This piece carries one end of a gantry beam on a truck that runs along a 50 × 100 rail. 200 a year; one design for both sides.

Origin: truck middle, rail's outer face, rail mid-height. x along the rail, y inward, z up.

- Roller axles, M8: x = ±72, z = 64; x = ±54, z = −64. The lower pair must adjust to the tube's tolerance.
- Truck plates meet the upright's inner face at z = 53–59 and −59 to −53; gussets at x = ±50 stand on the upper one.
- Ears of these plates pass the upright's edges, from x = ±89 outward on the upper plate and ±71 on the lower. They hold side rollers, 28 across: x = ±108, z = 36–45; x = ±87, z = −45 to −36.
- Beam foot: underside z = 223, four M8 at x = ±26, y = 42 and 68.
- Motor cover: up to z = 216, below the foot.
- M6 countersunk screw: x = −12, z = 83.
- M16 × 1.5 cable gland: x = −12, z = 168.
- Stop button, two M4 from behind: x = 30, z = 96 and 144.
- Cable ties, M4 threads: x = −28, z = 110 and −30.

Loads at the foot: 400 N down, 200 N across the rail.

One folded plate can hold the axles and reach over the motor to the beam. I use 6 mm S235, laser-cut, drilled, tapped and bent; it is welded to the truck plates and gussets, then powder coated with them.

The web stands 3 mm off the rail. At z = 223 it turns inward in a 94 mm flange, whose underside clears the motor cover by 1 mm.

The upper axles have round holes. The lower ones have upright slots, 11 × 8.4, so each roller can be pressed against the tube and clamped.

Near the upper truck plate the two loads bend the web: 200 × 164 + 400 × 61 = 57 N m. Without the gussets that would be 60 MPa in a net width of 158. The gussets are there for stiffness.

Every hole is in every piece, so the same upright serves left and right.

The part in build123d (millimetres):

```python
"""Upright."""

from build123d import *

RIGHT, BACK, UP = Vector(1, 0, 0), Vector(0, 1, 0), Vector(0, 0, 1)
FRONT = -BACK
DOWN = -UP
SIDES = (-1, 1)
PLATE, PLATE_R = 6, 8  # the plate's thickness and inside bend radius
PLATE_BEND = PLATE + PLATE_R
CLEAR = {3: 3.4, 4: 4.5, 5: 5.5, 6: 6.6, 8: 9, 10: 11}  # ISO 273 medium clearance holes
COUNTERSINK = {4: 9, 6: 13.5}
STATION_HOLES = (-24, 24)
TUBE_H = 100
RAIL_X = 1020
RAIL_Z = 774
BEAM_Z = 1055
FOOT_T = 8
FOOT_TOP = BEAM_Z - TUBE_H / 2
FOOT_Z = FOOT_TOP - FOOT_T
FOOT_BOLT_X = 965
FOOT_BOLTS = [(sx * 13, sy * 26) for sx in SIDES for sy in SIDES]
ROLLER_D = 28
TRUCK_GAP = 3
DECK_IN = TUBE_H / 2 + TRUCK_GAP
DECK_OUT = DECK_IN + PLATE
WEB_OUT = -TRUCK_GAP - PLATE
ROLLER_Z = TUBE_H / 2 + ROLLER_D / 2
TOP_ROLLER_X = 72
BOTTOM_ROLLER_X = 54
WEB_TOP_HALF, WEB_BOTTOM_HALF, WEB_BOTTOM = 88, 68, -80
EAR = 14
ROLLER_SLOT = (11, 8.4)  # a washer covers it on each face
UPRIGHT_TOP, UPRIGHT_HALF, UPRIGHT_FLANGE = FOOT_Z - RAIL_Z, 70, 94
MOTOR_X = -12
DRIVE_Z = DECK_OUT + 0.1
GLAND_D = 16
GLAND_Z = 168
TENSION_Z = DRIVE_Z + 24
UPRIGHT_TIES = ((-28, 110), (-28, -30))
GANTRY_STOP = (30, WEB_OUT, 120)


def at(point, way=UP, x=None):
    """A place whose z points along way."""
    way = Vector(way)
    return Location(Plane(Vector(point), x_dir=x or (RIGHT if abs(way.Z) > 0.9 else UP.cross(way)), z_dir=way))


def facing(way, points):
    """Places for holes and fasteners on a face that looks along way."""
    return [at(point, way) for point in points]


def outline(corners):
    """A flat shape through corners (x, y) or (x, y, radius)."""
    with BuildSketch() as shape:
        Polygon(*[c[:2] for c in corners], align=None)
        for x, y, radius in [c for c in corners if len(c) == 3]:
            fillet(shape.vertices().sort_by_distance((x, y, 0))[0], radius)
    return shape.sketch


def both_halves(corners):
    """The corners of a shape that is symmetric about x = 0, from those of its right half."""
    return [*corners, *[(-c[0], *c[1:]) for c in reversed(corners)]]


def fold(start, end, back, up, t, r, high):
    """A square bend and its flange. start to end is the sharp outside corner; the sheet lies toward back and ends r + t short of it."""
    start, end = Vector(start), Vector(end)
    with BuildPart() as flange:
        with BuildSketch(Plane(start, x_dir=back, z_dir=back.cross(up))):
            with Locations((r + t, r + t)):
                Circle(r + t)
                Circle(r, mode=Mode.SUBTRACT)
            Rectangle(r + t, r + t, align=Align.MIN, mode=Mode.INTERSECT)
            if high > r + t:
                with Locations((0, r + t)):
                    Rectangle(t, high - r - t, align=Align.MIN)
        extrude(amount=(end - start).length, dir=(end - start).normalized())
    return flange.part


def truck_web(top):
    """The upright plate of a truck, with the corners of its upper right part."""
    with BuildPart() as web:
        with BuildSketch(Plane.XZ.offset(TRUCK_GAP)):
            add(outline(both_halves([(WEB_BOTTOM_HALF, WEB_BOTTOM, 6), (WEB_BOTTOM_HALF, -TUBE_H / 2), (WEB_TOP_HALF, TUBE_H / 2), *top])))
            with Locations(*[(s * TOP_ROLLER_X, ROLLER_Z) for s in SIDES]):
                Circle(CLEAR[8] / 2, mode=Mode.SUBTRACT)
            with Locations(*[(s * BOTTOM_ROLLER_X, -ROLLER_Z) for s in SIDES]):  # slots take out the play
                SlotOverall(*ROLLER_SLOT, rotation=90, mode=Mode.SUBTRACT)
        extrude(amount=PLATE)
        with Locations(at((MOTOR_X, WEB_OUT, TENSION_Z), FRONT)):  # the drive's tension screw
            CounterSinkHole(CLEAR[6] / 2, COUNTERSINK[6] / 2, counter_sink_angle=90)
    return web.part


with BuildPart() as upright:
    add(truck_web([(WEB_TOP_HALF, ROLLER_Z + EAR), (UPRIGHT_HALF, UPRIGHT_TOP - 2 * PLATE_BEND), (UPRIGHT_HALF, UPRIGHT_TOP - PLATE_BEND)]))
    add(fold((-UPRIGHT_HALF, WEB_OUT, UPRIGHT_TOP), (UPRIGHT_HALF, WEB_OUT, UPRIGHT_TOP), DOWN, BACK, PLATE, PLATE_R, UPRIGHT_FLANGE))
    with Locations(*[(y, RAIL_X - FOOT_BOLT_X + x, UPRIGHT_TOP) for x, y in FOOT_BOLTS]):
        Hole(CLEAR[8] / 2, PLATE)
    with Locations(at((MOTOR_X, WEB_OUT, GLAND_Z), FRONT)):
        Hole(GLAND_D / 2, PLATE)
    with Locations(*facing(FRONT, [(x, WEB_OUT, z) for x, z in UPRIGHT_TIES])):
        Hole(4 / 2, PLATE)
    with Locations(at(GANTRY_STOP, FRONT)), Locations(*[(0, y) for y in STATION_HOLES]):  # for the stop station; one piece serves both sides
        Hole(CLEAR[4] / 2, PLATE)

result = upright.part
```
